Please design the lid of the control box on the back of a bakery machine. Positions are from the middle of the box, seen from outside.

The box has a flange 370 × 430 mm outside, the long way upright. M5 nuts sit in its corners and in the middle of each side, at 175 mm across and 205 mm up and down. A foam gasket 3 mm thick lies on it and should be squeezed to 2 mm.

The lid carries two start and two stop buttons with 29 mm heads, and an emergency stop with a 40 mm head. All fit 22 mm holes and reach 38 mm behind the lid. Up to 110 mm above the middle, devices come within 19 mm of the lid. Above that, to 186 mm, the box is free for 48 mm behind the lid; deeper in, a filter fan stands at the left side. An earth lead ends on an M5 stud inside; there is room for it 45 mm or more below the middle, from 78 mm left to 27 mm right.

Flour dust, wiped with a damp cloth. 100 a year.

The buttons are too deep to sit over the devices, so they go in the free band above them. Five 22.5 mm holes stand in a row 150 mm above the middle. The emergency stop is in the centre, with buttons 45 and 105 mm to each side. Between its head and the next button 10.5 mm stays free.

The lid is a flat plate of 2 mm stainless 304, 370 × 430 mm with 10 mm corner radii. Laser cutting makes it complete, with no bends or welds, and it wipes clean. Eight 5.5 mm holes match the flange's nuts.

A 5 mm hole, 10 mm left of the middle and 110 mm below it, takes a self-clinching earth stud, so the outside stays smooth.

With no folded edge, the lid relies on its screws to press the gasket. They are up to 205 mm apart; whether the foam seals evenly between them has to be tested.

The part in CadQuery (millimetres):

```python
"""Control lid."""

import cadquery as cq

T = 2
BOX = (320, 380, 130)
BUTTON_X, BUTTON_Y = (-105, -45, 45, 105, 0), 150  # start and stop of divider and conveyors; emergency stop
LID_EARTH = (-10, -110)
BOX_FLANGE = 25
LID_SCREWS = [(i * (BOX[0] / 2 + 15), k * (BOX[1] / 2 + 15)) for i in (-1, 0, 1) for k in (-1, 0, 1) if i or k]

result = (
    cq.Workplane("XY")
    .rect(BOX[0] + 2 * BOX_FLANGE, BOX[1] + 2 * BOX_FLANGE)
    .extrude(T)
    .edges("|Z")
    .fillet(10)
    .faces(">Z")
    .workplane(origin=(0, 0, T))
    .pushPoints(LID_SCREWS)
    .hole(5.5)
    .pushPoints([LID_EARTH])
    .hole(5)
    .pushPoints([(x, BUTTON_Y) for x in BUTTON_X])
    .hole(22.5)
)
```
